Three locking screws on a rotary table are each turned by hand through a small handle, which is this part.

- Screw: a hexagon 7 mm across flats and 3.7 mm high, standing on a 12 mm head. Above it an M4 screw with a 9.4 mm flange holds the handle down.
- Torque to lock: 1.9 N m, with no more than 80 N by hand.
- The screws tighten at any angle, and that angle shifts with wear. The user must be able to reset the handle so that it has about 50 degrees of swing each way before it meets the rim of the work table, which is 125 mm in diameter; the rim is 8.5 mm from the nearest screw's axis.
- With the product standing, the machine's bed is 41.6 mm from the lowest screw's axis, and the handle swings past it.
- Chips, oil.
- 4,500 a year.

The bed limits the length: 40 mm from the screw's axis to the tip leaves 1.6. Gripped at 35 mm, 1.9 N m takes 55 N.

The rim leaves about 220 degrees of swing, so a six-point eye, reset in 60 degree steps, would do. A twelve-point eye gives 30 degree steps, so the user can choose a handier place. It is 7.1 mm across flats, in a 12 mm round end.

The shape is flat, so it is laser cut from 4 mm S355 plate, and the eye is broached from a pilot hole for a close fit on the hexagon. At 4 mm the plate stands 0.3 above the hexagon, so the flanged screw clamps the lever and not the hexagon. The arm is 7 mm wide. Where it leaves the eye the bending is 55 × 29 / 33, about 50 MPa. A 10 mm round paddle ends it for the finger. Tumbling takes off the sharp edges before zinc plating.

The model, in CadQuery:

```python
"""Lock lever."""

from math import cos, radians, sin
import cadquery as cq

HEX_AF = 7
LOCK_LEVER_L, LOCK_LEVER_T, EYE_D, EYE_AF, ARM_W, PADDLE_D = 40, 4, 12, HEX_AF + 0.1, 7, 10  # standing, it swings clear of the bed


def polar(r, angle):
    return r * cos(radians(angle)), r * sin(radians(angle))


EYE = [polar(EYE_AF / 2 / cos(radians(15 if k % 2 else 30)), 15 * k) for k in range(24)]

arm = cq.Workplane("XY").box(
    LOCK_LEVER_L - PADDLE_D / 2, ARM_W, LOCK_LEVER_T, centered=(False, True, False)
)
paddle = (
    cq.Workplane("XY")
    .center(LOCK_LEVER_L - PADDLE_D / 2, 0)
    .circle(PADDLE_D / 2)
    .extrude(LOCK_LEVER_T)
)
eye = cq.Workplane("XY").polyline(EYE).close().extrude(LOCK_LEVER_T)

lever = (
    cq.Workplane("XY")
    .circle(EYE_D / 2)
    .extrude(LOCK_LEVER_T)
    .union(arm)
    .union(paddle)
    .edges("|Z")
    .filter(lambda e: abs(e.Center().y) > 1)
    .fillet(PADDLE_D)
    .cut(eye)
)

result = lever
```
